- Lid over a robot's electronics, under a load deck. Keeps spilt liquid out. 300 a year.
- Datum: top face of the aluminium plate below, at the robot's middle; +y is forward.
- Rests on a plastic band at z 9, 432 wide and 506 long with bowed ends. A splash rim on it, 344.6 x 488.6 and 3 high, must lie inside the cover's front and side walls.
- Post feet at y ±25 leave 356 between them.
- M4 threads in the plate: (±90, -90), (±90, 130).
- Passing upwards: 20 mm pillars at (±120, -135) and (±120, 85), a 20 mm plug at (85, -140), a 20 mm pipe at (-122, -95), a 76 mm laser scanner at (0, 165).
- The scanner looks out between z 26 and 36, forward of y -160. Behind that, close the gap up to the deck's rim at z 47.
- No load but its own weight.

Two heights are asked for, so the cover is a low lid with a hump behind y -160. The lid's top lies at z 16, well under the laser's view. The hump rises to z 45 and leaves 2 mm to the deck.

The low part is 352 mm wide, which passes between the feet, and its 3 mm wall stands 0.7 mm outside the splash rim. Water running down the wall therefore lands outside the rim.

Each opening but the screw holes has a rim 4 mm high, so a puddle on the lid doesn't run in. The small holes are 22 mm, 1 mm clear of what passes; the scanner's is 79 mm.

Four hollow bosses stand on the plate, so the screws press on columns and don't bow the lid.

ABS is moulded, because the two levels, rims and bosses then come in one piece. The outer walls lean 4 to 5 degrees to release, and inside corners are rounded against cracking.

The part in CadQuery (millimetres):

```python
"""Top cover. Heights are above the floor; the brief's datum, the plate's top face, lies at z 212."""

from math import radians, tan
import cadquery as cq


def pair(*spots):
    """Each spot, and its twin on the left."""
    return [(side * x, y) for x, y in spots for side in (1, -1)]


WALL = 3
WALL_R = WALL / 2
RIB_R = WALL / 4
BASE_W, BASE_R, BOW_R = 446, 66, 900
BASE_L = 520
BAND_TOP = 221
COVER_INSET, COVER_W, COVER_R, COVER_TOP, HUMP_Y, HUMP_TOP = 9, 352, 12, 228, -160, 257
COVER_BOW_R = BOW_R - COVER_INSET - 3
UPSTAND_H, UPSTAND_T, PASS_HOLE, SCANNER_HOLE = 4, 2, 22, 79  # a rim round each hole but the screws' keeps spills out
UPPER_Z, UPPER_T = 206, 6  # underside and thickness of the aluminium plate below
UPPER_TOP = UPPER_Z + UPPER_T
DECK_PILLARS = pair((120, -135), (120, 85))
COVER_SCREWS = pair((90, -90), (90, 130))
HARNESS_AT = (85, -140)
DOWNPIPE_AT = (-122, -95)
SCANNER_Y = 165


def cones(spots, z, r0, r1, height, way=1):
    """A cone at each spot, from radius r0 at z to r1 at its far end."""
    cone = cq.Solid.makeCone(r0, r1, height, cq.Vector(0, 0, 0), cq.Vector(0, 0, way))
    return (
        cq.Workplane("XY", origin=(0, 0, z))
        .pushPoints(spots)
        .eachpoint(lambda loc: cone.moved(loc), True)
    )


def drafted(outline, z0, z1, angle, edge):
    """The outline at z0, narrowing by the draft angle toward z1, where its edge is rounded."""
    return (
        cq.Workplane("XY", origin=(0, 0, z0))
        .placeSketch(outline)
        .extrude(z1 - z0, taper=angle)
        .faces(">Z")
        .edges()
        .fillet(edge)
    )


def cored(spots, z, depth, d):
    """Moulded holes with their draft, from z upward, or downward for a negative depth."""
    r = d / 2 + 0.05
    return cones(spots, z, r, r - abs(depth) * tan(radians(0.55)), abs(depth), 1 if depth > 0 else -1)


def upstands(spots, d, top):
    """Rims for holes of that diameter in a cover's top."""
    return cones(spots, top - 1, d / 2 + UPSTAND_T + 0.2, d / 2 + UPSTAND_T, UPSTAND_H + 1)


def ring_edges(body, z, r):
    """The circles at height z whose radius is about r."""
    return body.edges("%CIRCLE").filter(
        lambda e: abs(e.Center().z - z) < 0.01 and abs(e.radius() - r) < 0.5
    )


def base_plan(inset):
    """The base from above: straight sides, bowed ends, round corners."""
    plan = cq.Sketch().rect(BASE_W - 2 * inset, 2 * BASE_L)
    for end in (1, -1):
        plan = (
            plan.reset()
            .push([(0, end * (BASE_L / 2 - BOW_R))])
            .circle(BOW_R - inset, mode="i")
        )
    return plan.reset().vertices().fillet(BASE_R - inset).reset()


def cover_body(wall=0):
    """A low lid that leaves the laser its gap, and a hump that closes the gap at the rear."""
    low = (
        cq.Sketch()
        .push([(0, HUMP_Y - 30 + BASE_L / 2)])
        .rect(COVER_W - 2 * wall, BASE_L)
        .reset()
        .push([(0, BASE_L / 2 - BOW_R)])
        .circle(COVER_BOW_R - wall, mode="i")
        .reset()
        .vertices()
        .fillet(COVER_R - wall)
        .reset()
    )
    hump = (
        base_plan(COVER_INSET + wall)
        .push([(0, HUMP_Y - wall - BASE_L / 2)])
        .rect(BASE_L, BASE_L, mode="i")
        .reset()
        .vertices(">Y")
        .fillet(14 - wall)
        .reset()
    )
    return (
        drafted(low, BAND_TOP, COVER_TOP - wall, 5, 4 - wall)
        .union(drafted(hump, BAND_TOP, HUMP_TOP - wall, 4, 7 - wall))
        .edges(cq.selectors.NearestToPointSelector((0, HUMP_Y - wall, COVER_TOP - wall)))
        .fillet(WALL_R + wall)
    )


cover = cover_body().cut(cover_body(WALL))
cover = cover.union(cones(COVER_SCREWS, UPPER_TOP, 4.4, 4.7, COVER_TOP - 1 - UPPER_TOP))
cover = ring_edges(cover, COVER_TOP - WALL, 4.7).fillet(RIB_R)
cover = cover.cut(cored(COVER_SCREWS, UPPER_TOP, COVER_TOP - UPPER_TOP, 5.2))
for spots, d in ((DECK_PILLARS + [HARNESS_AT, DOWNPIPE_AT], PASS_HOLE), ([(0, SCANNER_Y)], SCANNER_HOLE)):
    cover = cover.union(upstands(spots, d, COVER_TOP))
    cover = ring_edges(cover, COVER_TOP, d / 2 + UPSTAND_T).fillet(WALL_R)
    cover = cover.cut(cored(spots, COVER_TOP + UPSTAND_H, -UPSTAND_H - WALL, d))

result = cover
```
